On top of a hand coffee grinder sits a cover that turns with the crank at 60 to 90 rpm and lifts off for beans. It must keep beans in without rubbing on the body. Measured down from the cover's top face, the body's rim lies at 2 mm; the body is 48 mm in diameter and its wall is straight for more than 40 mm below that. The cover is clamped at its centre between a 19 mm flange below and a 1 mm steel bracket above, by an oblong key 15.2 x 5.2 mm with 0.7 mm corners. Those two carry the crank's torque past it. Play and flex can move the skirt sideways by an estimated 0.45 mm. The crank's arm turns with the cover and, when folded, hangs beside the skirt; 13 mm down, its near face is 25.3 mm from the axis. The packed mill may be 55 mm across at this point, and weight counts because it is carried in a rucksack. The annual quantity is 30,000, for damp outdoor use.

No torque passes through the cover, so thin sheet is enough: 0.5 mm 304 stainless, drawn in one stroke, pierced, trimmed and brushed. It weighs about 15 g.

The outside is 50 mm, which leaves 0.5 mm between skirt and body all round. That is just more than the estimated sideways movement, so it should turn free, though with little to spare. A wider skirt would run safer but look and feel loose, and it could grow by only 0.3 mm a side before it met the folded arm.

At 13 mm deep, the skirt overlaps the rim by 11 mm, so beans cannot jump out and the cover finds its place when put back. The top edge has a 1.5 mm outside radius, three times the sheet, which so shallow a draw should take without tearing. The only opening is the slot for the key, which also stops the cover turning against the crank.

CAD program (OpenSCAD, mm):

```openscad
// Lid.

$fn = 192;

LID_D = 50;
LID_H = 13;
LID_R = 1.5;
WALL = 0.5;
KEY_L = 15.2;
KEY_W = 5.2;
KEY_R = 0.7;

eps = 0.01;

// The slot in lid and bracket, grown by so much a side.
module key_outline(grow = 0) {
    offset(r = KEY_R + grow)
        square([KEY_L - 2 * KEY_R, KEY_W - 2 * KEY_R], center = true);
}

// A disc that hangs down from z = 0, with its top edge rounded.
module rounded_disc(d, h, r) {
    rotate_extrude()
        hull() {
            translate([0, -h]) square([d / 2, h - r]);
            translate([0, -r]) square([d / 2 - r, r]);
            translate([d / 2 - r, -r]) circle(r);
        }
}

module lid() {
    difference() {
        rounded_disc(LID_D, LID_H, LID_R);
        translate([0, 0, -WALL])
            rounded_disc(LID_D - 2 * WALL, LID_H - WALL + eps, LID_R - WALL);
        translate([0, 0, -WALL - eps])
            linear_extrude(WALL + 2 * eps)
                key_outline();
    }
}

lid();
```
